The thumb and index finger of a prosthetic hand feel contact through a thin sensor foil round the palm side of their first segment. This part lies over the foil and is what touches the object.

- Foil: outside radius 7.8 mm, 13 mm long, spanning 136° of the digit.
- It must cover the whole foil, pass on a light press and grip smooth objects.
- When the thumb bends fully, nothing may reach further than 9.5 mm from the digit's axis.
- It must be replaceable without harm to the metal segment.
- Dry indoor use, skin-warm at most; 6 a year.

The cover must be soft enough to pass a press on to the foil, and must not slip on a glass or a handle. Rubber does both.

Six a year don't justify a mould. The piece is cut from 1.5 mm sheet and bent round the digit. Over 0.1 mm of adhesive, the middle of a sheet that is 1.6 mm thick lies at 8.7 mm radius. There 136° is 20.7 mm, so the blank is 20.7 x 13 mm. It has the foil's length and angle, so no edge of the sensor lies bare.

With 1.5 mm on the foil's 7.8 mm radius, the outside comes to 9.3 mm, 0.2 mm inside the limit for the bent thumb. Sheet sold as 1.5 mm can be 0.2 mm thicker, and with the adhesive under it the cover would then pass the limit. So the sheet is measured before it is cut: over 0.1 mm of adhesive it may be 1.6 mm thick at most. The section is plain, without ribs or lips. Adhesive holds it to the foil, and a worn cover is peeled off and replaced.

The model, in build123d:

```python
"""Long touch cover. X runs along the digit's axis to the tip, from zero at the knuckle joint; Y points to the palm side."""

from build123d import *

FINGER_D = 15
FINGER_R = FINGER_D / 2
PAD_ARC, FOIL_T, COVER_T = 136, 0.3, 1.5
PADS = {"first": (12, 13), "middle": (11.5, 8.8)}  # start, length


def outline(points, plane=Plane.XY, radius=0):
    """A sketch through the points, with its corners rounded."""
    area = sum(a[0] * b[1] - b[0] * a[1] for a, b in zip(points, points[1:] + points[:1]))
    with BuildSketch(plane) as sketch:
        Polygon(*(points if area > 0 else points[::-1]), align=None)
        if radius:
            fillet(sketch.vertices(), radius)
    return sketch.sketch


def pad_shell(radius, thickness, start, length, arc):
    with BuildPart() as shell:
        section = Plane.XY.rotated((-arc / 2, 0, 0))
        revolve(outline([(start, radius), (start + length, radius), (start + length, radius + thickness), (start, radius + thickness)], section), Axis.X, arc)
    return shell.part


link = "first"

result = pad_shell(FINGER_R + FOIL_T, COVER_T, *PADS[link], PAD_ARC)
```
